Users bolt their table to this bar, which passes 2,500 N of weight, up to 115 mm from its middle, and 4,021 N of thrust along its length into a carriage. With x from the middle and heights from the carriage's floor, it lies between cheeks 20 mm apart and 36 mm high, held by a 20 mm cross pin at x 0, height 20, whose groove takes an upright M8 × 25 lock screw at x -12, with a low head 13 mm wide and 5 mm high. Users need M12 threads on top at x ±57.5 and ±115, and M12 bolts through cheeks and bar at x ±30 and ±90, height 20. A steel band 14 mm wide runs beneath, up to 1.5 mm above the floor; end pieces start at x ±147.1, each with a tail 14.6 × 3.2 mm under the bar on a 4 mm pin at x ±133. Yearly need: 600.

The bar is a straight block with holes from the top and side, so it is milled from 6061-T6 flat bar in three set-ups and anodised. It measures 294 × 19.9 × 36 mm: 0.1 mm of play between the cheeks, and flush with their tops.

The M12 threads are 18 mm deep, one and a half diameters. Thrust presses the cross pin's hole with 4,021 / (20 × 10.6) = 19 MPa on the side where the lock screw's hole cuts into it.

A channel 15 mm wide and 3.5 mm high runs along the underside. It clears the steel band by 0.5 mm a side and 2 mm above, and takes the end pieces' tails.

The lock screw's head sinks into a counterbore 7.5 mm deep. Its hole is 9 mm wide past the pin and threaded only below it, so the screw pulls down without binding at the groove. Cross holes for the M12 bolts are 12.2 mm.

The model, in CadQuery:

```python
"""Driver bar. The carriage's floor, from which the brief measures heights, is at z = 73 here."""

import math
import cadquery as cq

EDGE_BREAK = 0.3
DRILL_POINT = 140
M8 = (8, 1.25, 6.8)
M12 = (12, 1.75, 10.2)
M8_CLEAR = 9
DRIVER_TOP = 109
CHEEK_Z = 73
BAR_LENGTH, BAR_WIDTH, BAR_PLAY = 294, 20, 0.1
CROSS_Z, CROSS_HOLE, CROSS_X = 93, 12.2, (-90, -30, 30, 90)
LOAD_X = (-115, -57.5, 57.5, 115)
LOAD_THREAD, LOAD_DRILL = 18, 24
PIN = 20
LOCK_X, LOCK_SEAT = -12, (15, 7.5)
LOCK_CLEAR_DEEP = 24
END_DOWEL_X, END_DOWEL = 133, (4, 20)  # the dowel lies deep in its hole
BAND_WAY, BAND_WAY_HIGH = 15, 3.5  # the cover band's way through the driver
ABOVE = (True, True, False)
SIDES = (1, -1)


def tan(degrees):
    return math.tan(math.radians(degrees))


def drilled(d, depth, lead=0.0):
    """A hole from z = 0 down, with its lead-in and the drill's point."""
    points = [(0, 1), (d / 2 + lead, 1)]
    if lead > 0:
        points.append((d / 2 + lead, 0))
    points += [(d / 2, -lead), (d / 2, -depth), (0, -depth - d / 2 / tan(DRILL_POINT / 2))]
    return cq.Workplane("XZ").polyline(points).close().revolve(360, (0, 0), (0, 1))


width = BAR_WIDTH - BAR_PLAY
floor = cq.Workplane("XY", origin=(0, 0, CHEEK_Z))
side = cq.Workplane("XZ", origin=(0, -width / 2, CROSS_Z))
top = cq.Workplane("XY", origin=(0, 0, DRIVER_TOP))

bar = (
    floor.box(BAR_LENGTH, width, DRIVER_TOP - CHEEK_Z, centered=ABOVE)
    .edges("|X")
    .chamfer(EDGE_BREAK)
    .cut(floor.box(BAR_LENGTH, BAND_WAY, BAND_WAY_HIGH, centered=ABOVE, combine=False))
    .copyWorkplane(side)
    .pushPoints([(x, 0) for x in CROSS_X])
    .hole(CROSS_HOLE)
)
bar = bar.cut(
    drilled(PIN, width, EDGE_BREAK)
    .rotate((0, 0, 0), (1, 0, 0), -90)
    .translate((0, width / 2, CROSS_Z))
)

bar = bar.copyWorkplane(top).pushPoints([(x, 0) for x in LOAD_X]).hole(M12[0], LOAD_THREAD)
for x in LOAD_X:
    bar = bar.cut(drilled(M12[2], LOAD_DRILL).translate((x, 0, DRIVER_TOP)))

bar = bar.copyWorkplane(top).pushPoints([(LOCK_X, 0)]).cboreHole(M8[0], *LOCK_SEAT)
bar = bar.cut(drilled(M8_CLEAR, LOCK_CLEAR_DEEP).translate((LOCK_X, 0, DRIVER_TOP)))

for s in SIDES:
    dowel_hole = drilled(END_DOWEL[0], DRIVER_TOP - CHEEK_Z, EDGE_BREAK)
    bar = bar.cut(dowel_hole.translate((s * END_DOWEL_X, 0, DRIVER_TOP)))

result = bar
```
